- Side plate that seals the gear or wire pocket in one arm of a camera fork, with an opening for greasing.
- Datum: pan axis, x forward; the fork's flank is the seating face.
- Flank: 66 mm high at the rear, from x −81, tapering to a round tip of 24 mm radius. A shoulder behind x −81 stands 4 mm proud, and the plate should end level with it.
- Pocket: 5 mm deep near the pan axis and 6 mm behind, 20 mm radius about x −31, tapering to 13 mm about x −56 and x 0. The teeth of a gear in it stay 1.4 mm below the flank, and those of a 13 mm pinion at x −56 stay 1 mm below. The gear's 9 mm hub stands 0.8 mm above the flank, inside the grease opening. A 1 mm seal cord lies round the pocket.
- M2 countersunk screws at x −75, z ±11; x −53, z ±26; x −10, z ±21.
- Grease opening: M30 x 1 screw cap at x −34, sealed by a 30 x 1 O-ring under its rim.
- 10 m of water, knocks against pipe walls.
- 600 a year, both sides alike.

The shoulder fixes the plate at 4 mm, and that is short for the cap. The O-ring's seat takes 0.75 mm of it and leaves 3.25 mm of thread. A boss on the inner face adds 0.7 mm, so the thread is 3.95 mm long.

The boss reaches into the pocket. Its radius of 16.7 mm leaves about 2.5 mm to the pocket's wall, and its face stays 0.7 mm above the gear's teeth and 0.3 mm above the pinion's.

The outline follows the fork's flank and starts 0.1 mm ahead of the shoulder. A 2.5 mm chamfer along the sides and round the tip slides over pipe joints and still leaves flat metal round the screw heads. The rear edge has none, as it would end the plate 2.5 mm below the shoulder, with a groove between them. That edge is square, at the full 4 mm, and level with the shoulder. The part is symmetrical about its long axis, so one piece fits both sides. It is milled from 6061 plate and turned over once for the inner face and boss.

CAD program (CadQuery, mm):

```python
"""Fork cheek. The pan axis stands at x = 117; y is the brief's z, and z runs outward from the seating face."""

from math import acos, atan2, cos, hypot, pi, sin, tan
import cadquery as cq

CHEEK_FROM = 36
CROTCH_X = 71
PAN_X = 117
FORK_H = 33
TIP_R = 24
CHEEK_T = 4
CHEEK_BEVEL = 2.5
CHEEK_CAP_X = 83
CHEEK_CAP_DEEP = 4.7
FINE_GROOVE_DEPTH = 0.75
CHEEK_SCREWS = [(x, s * z) for x, z in ((42, 11), (64, 26), (107, 21)) for s in (-1, 1)]


def fork_face(rear):
    """The side of fork and cheeks: level to the crotch, then tapering to a round tip."""
    tangent = atan2(FORK_H, CROTCH_X - PAN_X) - acos(TIP_R / hypot(FORK_H, CROTCH_X - PAN_X))
    tip_x, tip_y = PAN_X + TIP_R * cos(tangent), TIP_R * sin(tangent)
    slope = pi / 2 - tangent
    back = 80 * tan(slope / 2)
    taper_x, taper_y = CROTCH_X + back * cos(slope), FORK_H - back * sin(slope)
    return (
        cq.Workplane("XY")
        .moveTo(rear, -FORK_H)
        .lineTo(CROTCH_X - back, -FORK_H)
        .tangentArcPoint((taper_x, -taper_y), relative=False)
        .lineTo(tip_x, -tip_y)
        .threePointArc((PAN_X + TIP_R, 0), (tip_x, tip_y))
        .lineTo(taper_x, taper_y)
        .tangentArcPoint((CROTCH_X - back, FORK_H), relative=False)
        .lineTo(rear, FORK_H)
        .close()
    )


cheek = (
    fork_face(CHEEK_FROM + 0.1)
    .extrude(CHEEK_T)
    .faces(">Z").edges("not <X").chamfer(CHEEK_BEVEL)  # all but the rear edge, which ends level with the shoulder
)
cheek = cheek.union(
    cq.Workplane("XY").center(CHEEK_CAP_X, 0).circle(16.7).extrude(CHEEK_T - CHEEK_CAP_DEEP)
)

# M30 x 1
cap_seat = cq.Workplane("XY", origin=(CHEEK_CAP_X, 0, CHEEK_T))
cheek = cheek.cut(cap_seat.circle(33 / 2).extrude(-FINE_GROOVE_DEPTH))
cheek = cheek.cut(cap_seat.circle(30 / 2).extrude(-CHEEK_CAP_DEEP))

# Clearance holes for ISO 10642 heads
cheek = (
    cheek.copyWorkplane(cq.Workplane("XY", origin=(0, 0, CHEEK_T)))
    .pushPoints(CHEEK_SCREWS)
    .cskHole(2.2, 2.24 * 2, 90)
)

result = cheek
```
